The operator runs a conveyor from the left-hand door of its electrical cabinet.

- Cabinet front: 800 × 600 mm, closed by two equal doors with 14 mm between them; its lower edge hangs 185 mm above the shop floor
- The door's face lies 22 mm in front of the cabinet's rim. A 6 mm foam seal on the rim must be squeezed by a third.
- Behind the gap between the doors stands a post, its front 24 mm behind the door's face. It carries a 9 mm foam seal for the doors' inner edges, also to be squeezed by a third.
- Controls, all for 22 mm holes: two speed knobs, four start buttons, three selectors, a reset button, a fault lamp and an emergency stop
- Label plates are 32 mm wide and reach 15 mm below and 28 mm above each control's centre; the emergency stop has a 72 mm ring
- A quarter-turn lock, also in a 22 mm hole, sits 45 mm from the cabinet's middle at half height
- Someone may hit the stop button with 100 N
- Wood dust; 25 a year

The gap between the doors gives a width of (800 − 14) / 2 = 393 mm, and the height is 600 mm. The seal gives the depth: squeezed to 4 mm, it leaves 18 mm for the door's edges. The post's seal, squeezed to 6 mm, leaves the same. So the door is a pan, folded on all four sides, with its corners welded shut against dust.

I use 2 mm DC01, laser-cut, folded and powder-coated. A push of 100 N at the middle bends the plain face by about 1.5 mm; in 1.5 mm sheet it would be about 3.6 mm.

All thirteen holes are 22.3 mm. The buttons and selectors in a row stand 40 mm apart, so 8 mm stays between labels.

IEC 60204-1 wants hand controls at least 600 mm above the floor, so none may sit lower than 600 − 185 = 415 mm on the door. Spread further down, with the start buttons at 380 mm, the selectors at 335 mm and the emergency stop at 270 mm, they would be only 565, 520 and 455 mm above the floor. So all controls are in the door's upper third: the start buttons and the lamp at 425 mm, the selectors and the reset button at 470 mm, and the knobs at 540 mm with the emergency stop midway between them. The lowest row is 610 mm above the floor and the stop 725 mm. Between the rows 2 mm stays from label to label, and 6 mm from the selectors' labels to the stop's ring.

The stop has 31 mm free to each knob and stands 10 mm further out than they do, so a hand meets it first. So near the top fold, the face also gives less under a push than at its middle.

The part in CadQuery (millimetres):

```python
"""Left door. Its corners are drawn as folded, still open before they are welded shut."""

import cadquery as cq

CABINET_W = 800
CABINET_H = 600
DOOR_D = 18
DOOR_T = 2
DOOR_GAP = 14
DOOR_W = (CABINET_W - DOOR_GAP) / 2
LOCK_Y = 45
LOCK_Z = 300
CONTROL_D = 22.3  # IEC 60947-5-1
LEFT_CONTROLS = [  # piece, and its place from the door's middle line and the cabinet's floor; from 415 up it is 600 above the shop floor
    ("Speed knob", -70, 540), ("Speed knob", 70, 540), ("Reset button", 70, 470),
    *[("Start button", y, 425) for y in (-80, -40, 0, 40)], ("Fault lamp", 80, 425),
    *[("Selector switch", y, 470) for y in (-80, -40, 0)], ("Stop button", 0, 540)]


def folded(plane, width, length, thickness, radius):
    """Sheet folded back at both ends of width, centred on the door. radius is that inside the folds."""
    outer = radius + thickness
    flat = width / 2 - outer
    return (
        cq.Workplane(plane, origin=(0, 0, CABINET_H / 2))
        .moveTo(-DOOR_D, -width / 2)
        .hLineTo(-outer)
        .tangentArcPoint((outer, outer))
        .vLineTo(flat)
        .tangentArcPoint((-outer, outer))
        .hLineTo(-DOOR_D)
        .vLine(-thickness)
        .hLineTo(-outer)
        .tangentArcPoint((radius, -radius))
        .vLineTo(-flat)
        .tangentArcPoint((-radius, -radius))
        .hLineTo(-DOOR_D)
        .close()
        .extrude(length / 2, both=True)
    )


controls = LEFT_CONTROLS
side = -1

t, corner = DOOR_T, 2 * DOOR_T + 1
pan = folded("XY", DOOR_W, CABINET_H - 2 * corner, t, t)
pan = pan.union(folded("XZ", CABINET_H, DOOR_W - 2 * corner, t, t))

spots = [(y, z) for _, y, z in controls] + [(side * (LOCK_Y + DOOR_W / 2 - CABINET_W / 2), LOCK_Z)]
pan = pan.cut(cq.Workplane("YZ").pushPoints(spots).circle(CONTROL_D / 2).extrude(-t))

result = pan
```
